- Job: the top cross member at the left end of a machine's welded cabinet frame. An infeed overhangs the cabinet here and bears on it.
- Datum: the cabinet's front left corner on the floor; x to the right, y rearward, z up, in mm.
- Legs: 50 square steel tubes, middles at x 47, y 25 and y 665, tops at z 800.
- Infeed plate: 12 thick, underside at z 800, 200 wide here and centred on y 260. It has 5.5 holes at x 47, y 215 and 305. A second member at x 225 holds its tail down.
- Load: up to 2 kN downward at y 260, from the infeed, a full stack of trays and somebody leaning on its end.
- Indoors, dry. 60 a year.

The legs leave 640 - 50 = 590 mm between their faces, and the plate wants a flat seat at z 800. A sawn length of 50 x 50 x 5 tube in S235 gives both, and its ends weld squarely to legs of the same width.

With 2 kN at 210 mm from one end, the moment is 2,000 x 210 x 380 / 590 = 270 N m if the welds count as hinges. The tube's section modulus is about 11,200 mm³, so the stress is 24 MPa. Stiffness matters more than strength, because any sag here tips the overhanging infeed.

The 5 mm wall also takes two M5 threads directly, at y 215 and 305, with six turns each. No nuts are needed inside a closed tube. The plate presses on the rail under load, so these screws mainly locate it. They are drilled and tapped in a jig before welding.

CAD program (CadQuery, mm):

```python
"""Scanner left rail."""

import cadquery as cq

TUBE, TUBE_WALL, TUBE_RADIUS = 50, 5, 8  # the wall takes an M5 thread
FRAME_TOP = 800
RAIL_Z = FRAME_TOP - TUBE / 2
SCANNER_X, SCANNER_Y = (47, 1203), (25, 665)  # middles of the legs
LANE_Y = 260

start, end = SCANNER_Y[0] + TUBE / 2, SCANNER_Y[1] - TUBE / 2
middle = (SCANNER_X[0], (start + end) / 2, RAIL_Z)
bore = TUBE - 2 * TUBE_WALL

inside = (
    cq.Workplane("XY", origin=middle)
    .box(bore, end - start, bore)
    .edges("|Y")
    .fillet(TUBE_RADIUS - TUBE_WALL)
)

rail = (
    cq.Workplane("XY", origin=middle)
    .box(TUBE, end - start, TUBE)
    .edges("|Y")
    .fillet(TUBE_RADIUS)
    .cut(inside)
)

# Tapped holes: through a wall of that thickness
rail = (
    rail.copyWorkplane(cq.Workplane("XY", origin=(SCANNER_X[0], LANE_Y, FRAME_TOP)))
    .pushPoints([(0, -45), (0, 45)])
    .hole(5, TUBE_WALL)
)

result = rail
```
